Three of these bevel pinions stand radially in a lathe chuck, and a 12 mm square key in any one of them moves the jaws. Sizes in mm, measured outward from the chuck's axis, where the cone apex lies.

The pinion enters from the rim through a 30 bore, which supports it from 80 to 100. A 15 bore from 34.5 to 48 takes its inner end. It drives a 54-tooth ring at 5.4 to 1: module 2.75 at 74.25, 30° pressure angle, teeth from 54 to 79.5. A fixed 4.8 pin crosses at 90, its centre 13.5 beside the pinion's axis, and must hold the pinion against 2.2 kN of outward thrust.

The key pull reaches 250 N m. Swarf and coolant get into the socket. Plan for 9,000 a year.

A ratio of 5.4 against 54 teeth means ten teeth. At full height their outer ends would not pass the 30 mm bore, so they are topped at 29.6 mm.

Bar-turned 20MnCr5 suits a slim stepped part that needs hard flanks over a tough core. The journals are ground after case hardening. A 21.5 mm neck, 3.5 mm long, lies below the tooth roots and lets the cutter run out.

The pin runs in a groove 5.2 mm wide with a 21.5 mm floor. The socket passes under that groove, leaving 2.2 mm at the square's corners. Torsion there is about 155 MPa at 250 N m.

The socket is 12.1 mm square and 16 mm deep, with a drilled hole 2 mm deeper for broaching chips. The pilot is the slender end: about 12 kN acting 10 mm from its seat's middle bends it to 370 MPa, so it meets the teeth in a 2 mm fillet.

The model, in CadQuery:

```python
"""Pinion. The origin is the apex of the bevel gears; z points out of the chuck."""

from math import acos, atan2, cos, hypot, pi, radians, sin, tan
import cadquery as cq

PLAY = 0.05
BREAK = 0.5  # chamfer at fits and handled edges
MODULE, PINION_TEETH, SCROLL_TEETH, TOE, HEEL, RUN_OUT = 2.75, 10, 54, 54, 77, 2.5
PRESSURE = radians(30)  # stub teeth, whose flanks a 60 degree cutter forms
PINION_GEAR = (PINION_TEETH, SCROLL_TEETH, 0.9, 1.58, 0.68)
HEAD_D = 30
HEAD_END = 101
HEAD_CHAMFER = 1
SQUARE, SQUARE_DEPTH, SQUARE_DRILL, SQUARE_DRILL_DEPTH, SQUARE_SINK = 12.1, 16, 12.3, 18, 18.5  # takes a 12 mm square chuck key
PILOT_D = 15
PILOT_END = 35.5
PILOT_FILLET = 2
TIP_D, HEAD_START, NECK_D, GROOVE_W = 29.6, 80.5, 21.5, 5.2  # the teeth are topped to pass through the head's seat
PIN_R = 90


def cone_angle(gear):
    return atan2(*gear[:2])


def tip_slope(gear):
    """Radius of a bevel gear's tip cone for each millimetre from its apex."""
    return tan(cone_angle(gear) + atan2(gear[2], hypot(*gear[:2]) / 2))


def gap_section(gear):
    """One tooth gap on the back cone: involute flanks and a full round root. The cones' apex is the origin."""
    teeth, mate, addendum, gap, depth = gear
    cone = cone_angle(gear)
    pitch_r = MODULE * teeth / 2 / cos(cone)
    flank = []
    for i in range(7):
        radius = pitch_r + MODULE * (-depth + (depth + addendum + 0.1) * (i / 6) ** 2)
        lean = acos(pitch_r * cos(PRESSURE) / radius)
        half = MODULE * gap / 2 / pitch_r + tan(lean) - lean - tan(PRESSURE) + PRESSURE
        flank.append((radius * cos(half) - pitch_r, radius * sin(half)))
    side = flank[::-1]
    other = [(x, -y) for x, y in flank]
    back = cq.Plane((MODULE * teeth / 2, 0, MODULE * mate / 2), (cos(cone), 0, -sin(cone)), (sin(cone), 0, cos(cone)))
    return (
        cq.Workplane(back)
        .moveTo(*side[0])
        .spline(side[1:], includeCurrent=True)
        .tangentArcPoint(other[0], relative=False)
        .spline(other[1:], includeCurrent=True)
        .lineTo(MODULE * (addendum + 1), 0)
        .close()
        .val()
    )


def tooth_gap(gear, heel):
    """The gap from before the toe to beyond the heel."""
    section, ends = gap_section(gear), (TOE - RUN_OUT, heel + 2)
    return cq.Workplane(obj=cq.Solid.makeLoft([section.scale(2 * end / MODULE / SCROLL_TEETH) for end in ends], True))


gap, slope = tooth_gap(PINION_GEAR, HEEL), tip_slope(PINION_GEAR)
pilot, head = (PILOT_D - PLAY) / 2, (HEAD_D - PLAY) / 2

pinion = (
    cq.Workplane("XZ")
    .moveTo(0, PILOT_END)
    .lineTo(pilot - BREAK, PILOT_END)
    .lineTo(pilot, PILOT_END + BREAK)
    .lineTo(pilot, TOE - PILOT_FILLET)
    .tangentArcPoint((pilot + PILOT_FILLET, TOE), relative=False)
    .lineTo(TOE * slope, TOE)
    .lineTo(TIP_D / 2, TIP_D / 2 / slope)
    .lineTo(TIP_D / 2, HEEL)
    .lineTo(NECK_D / 2, HEEL)
    .lineTo(NECK_D / 2, HEAD_START)
    .lineTo(head - BREAK, HEAD_START)
    .lineTo(head, HEAD_START + BREAK)
    .lineTo(head, PIN_R - GROOVE_W / 2)
    .lineTo(NECK_D / 2, PIN_R - GROOVE_W / 2)
    .lineTo(NECK_D / 2, PIN_R + GROOVE_W / 2)
    .lineTo(head, PIN_R + GROOVE_W / 2)
    .lineTo(head, HEAD_END - HEAD_CHAMFER)
    .lineTo(head - HEAD_CHAMFER, HEAD_END)
    .lineTo(0, HEAD_END)
    .close()
    .revolve(360, (0, 0, 0), (0, 1, 0))
)
for i in range(PINION_TEETH):
    pinion = pinion.cut(gap.rotate((0, 0, 0), (0, 0, 1), 360 / PINION_TEETH * i))

# key socket
key_drill = (
    cq.Workplane("XZ", origin=(0, 0, HEAD_END))
    .polyline([
        (0, 0),
        (SQUARE_SINK / 2, 0),
        (SQUARE_DRILL / 2, -(SQUARE_SINK - SQUARE_DRILL) / 2),
        (SQUARE_DRILL / 2, -SQUARE_DRILL_DEPTH),
        (0, -SQUARE_DRILL_DEPTH - SQUARE_DRILL / 2 * tan(radians(20))),
    ])
    .close()
    .revolve(360, (0, 0, 0), (0, 1, 0))
)
key_square = cq.Workplane(origin=(0, 0, HEAD_END - SQUARE_DEPTH)).box(SQUARE, SQUARE, SQUARE_DEPTH, centered=(True, True, False))
pinion = pinion.cut(key_drill).cut(key_square)

result = pinion
```
